- Joins a scanner's carriage to its drive belt, and carries the moving end of a cable chain and a hose elbow.
- Datum: above the rail's axis at the middle of the guide block's length, level with the carriage plate's top edge; x along the arm, y forward.
- Carriage plate: y = 19 to 30, with M4 threads at (-9, 25) and (7, 25).
- Belt clamp below: M3 threads at (±17.5, 0). It pulls along x with up to 145 N.
- Chain bracket on top: M3 screws at (-4.2, 11.3) and (-10, 7.3).
- Hose elbow on top: M3 screw at (-36.7, 3.8).
- As it travels it passes under a fixed bracket, 6 mm up, between y = -34.5 and -15.5. The block that carries this bracket fills the room under it behind y = -22.
- At the left end of its travel it passes over a fixed screw head, 1 mm down, between y = -4.8 and 4.8.
- Wet, outdoors. 20 a year.

Everything here bolts to one level, so a flat plate does the job: 6061, 6 mm thick, milled in outline with its holes. At twenty a year no tooling pays.

The belt pulls 25 mm behind the M4 screws, so it twists the plate with 145 × 0.025 = 3.6 N m. Those screws are 16 mm apart and take about 240 N each, which is light for M4. The belt clamp's screw heads sink 4 mm, 1 mm below the top, with 2 mm of metal under them.

A wing out to x = -48 supports the hose elbow. The chain bracket and elbow screw straight into M3 threads in the plate, so no nuts hang below. A small rear tab holds a spare thread. It is only 4.5 mm thick, and so passes 1.5 mm under the fixed bracket. It ends at y = -21, 1 mm short of the bracket's block. The wing's underside is flat, and clears the screw head at the left end by 1 mm.

The model, in OpenSCAD:

```openscad
/* Carriage top. */

$fn = 96;
eps = 0.01;

EDGE = 0.8;  // chamfer on the upper edges of plates and housings
CLEARANCE = [[3, 3.4], [4, 4.5], [5, 5.5], [6, 6.6]];
RAIL_Y = 151;
SPOT_FACE = 0.8;
CARRIAGE_X = -234;
CARRIAGE_HALF = 25;
CARRIAGE_FRONT = 30;
CARRIAGE_T = 6;
TOP_SCREWS = [[-9, 25], [7, 25]];
CLAMP_SCREWS = [for (s = [-1, 1]) [s * 17.5, 0]];
CLAMP_HEAD = 4;
TAB = [7, -14];
TAB_T = 4.5;
ELBOW_AT = [-40, -7];
ELBOW_TURN = 28;
ELBOW_EYE = 8;
CHAIN_MOVING = [-227, 168];
CHAIN_SCREWS = [12.5, 19.5];
CHAIN_END = 214;  // the moving bracket's heading: the last link comes in at 185 to 211 degrees, so this pivot too only bends forward

function polar(radius, angle, centre = [0, 0]) = centre + radius * [cos(angle), sin(angle)];

function heading(from, to) = atan2(to[1] - from[1], to[0] - from[0]);

// The points of one corner [x, y, radius] where the heading changes from a by turn.
function corner(c, a, turn, inset) =
    let (
        r = sign(turn) * c[2],
        centre = [c[0], c[1]] - r * tan(turn / 2) * [cos(a), sin(a)] - r * [sin(a), -cos(a)],
        steps = c[2] > 0 ? ceil(abs(turn) / 360 * $fn) : 0
    )
    steps == 0 ? [[c[0], c[1]]]
    : [for (k = [0:steps]) polar(r - inset, a - 90 + turn * k / steps, centre)];

// A counterclockwise polygon; the third number rounds that corner.
function outline(corners, inset = 0) =
    let (n = len(corners))
    [for (i = [0:n - 1])
        let (
            a = heading(corners[(i + n - 1) % n], corners[i]),
            b = heading(corners[i], corners[(i + 1) % n]),
            turn = (b - a + 540) % 360 - 180
        )
        each corner(corners[i], a, turn, inset)];

// A plate with its upper edge chamfered all round.
module chamfered_plate(corners, thickness, edge) {
    lower = outline(corners);
    upper = outline(corners, edge);
    n = len(lower);
    polyhedron(
        points = [
            for (p = lower) [p[0], p[1], 0],
            for (p = lower) [p[0], p[1], thickness - edge],
            for (p = upper) [p[0], p[1], thickness]
        ],
        faces = [
            [for (i = [0:n - 1]) i],
            [for (i = [0:n - 1]) 3 * n - 1 - i],
            for (k = [0, 1], i = [0:n - 1])
                let (a = k * n + i, b = k * n + (i + 1) % n)
                each [[a, a + n, b + n], [a, b + n, b]]
        ],
        convexity = 4
    );
}

// Holes down from a level; steps are [diameter, depth] from the mouth inward.
module holes(level, spots, steps) {
    last = steps[len(steps) - 1];
    for (spot = spots)
        translate([spot[0], spot[1], level])
            rotate_extrude()
                polygon([
                    [0, eps],
                    [steps[0][0] / 2, eps],
                    for (s = steps) [s[0] / 2, -s[1]],
                    [last[0] / 2, -last[1] - eps],
                    [0, -last[1] - eps]
                ]);
}

function plain(d, depth) = [[d, 0], [d, depth]];

// For an ISO 10642 screw.
function sunk(d, depth) =
    let (c = lookup(d, CLEARANCE))
    [[2.24 * d, 0], [c, (2.24 * d - c) / 2], [c, depth]];

function counterbored(d, head_depth, depth) =
    let (c = lookup(d, CLEARANCE))
    [[2 * d, 0], [2 * d, head_depth], [c, head_depth], [c, depth]];

CHAIN_MOVING_SCREWS = [
    for (d = CHAIN_SCREWS)
        polar(1.5, CHAIN_END - 90,
              polar(d, CHAIN_END, CHAIN_MOVING - [CARRIAGE_X, RAIL_Y]))
];
ELBOW_SCREW = polar(ELBOW_EYE * sqrt(2), ELBOW_TURN + 45, ELBOW_AT);

module tab() {
    x = TAB[0];
    y = TAB[1];
    linear_extrude(TAB_T)
        polygon(outline([
            [x - 7.5, -8, 3.5], [x - 7.5, y - 7, 6], [x + 7.5, y - 7, 6], [x + 7.5, -8, 3.5],
            [x + 12, -8, 0], [x + 12, -4, 0], [x - 12, -4, 0], [x - 12, -8, 0]  // root inside the plate
        ]));
}

module carriage_top() {
    difference() {
        union() {
            chamfered_plate([
                [CARRIAGE_HALF, -8, 2], [CARRIAGE_HALF, CARRIAGE_FRONT, 2], [-14, CARRIAGE_FRONT, 2],
                [-CARRIAGE_HALF, 19, 4], [-48, 19, 5], [-48, -8, 3]
            ], CARRIAGE_T, EDGE);
            tab();  // the tab passes under the chain's fixed end
        }
        holes(CARRIAGE_T, TOP_SCREWS, counterbored(4, SPOT_FACE, CARRIAGE_T));
        holes(CARRIAGE_T, CLAMP_SCREWS, counterbored(3, CLAMP_HEAD, CARRIAGE_T));
        holes(CARRIAGE_T, concat(CHAIN_MOVING_SCREWS, [ELBOW_SCREW]), plain(3, CARRIAGE_T));
        holes(TAB_T, [TAB], concat(sunk(3, 1.9), [[3, 1.9], [3, TAB_T]]));  // a spare thread, closed by a flush screw
    }
}

carriage_top();
```
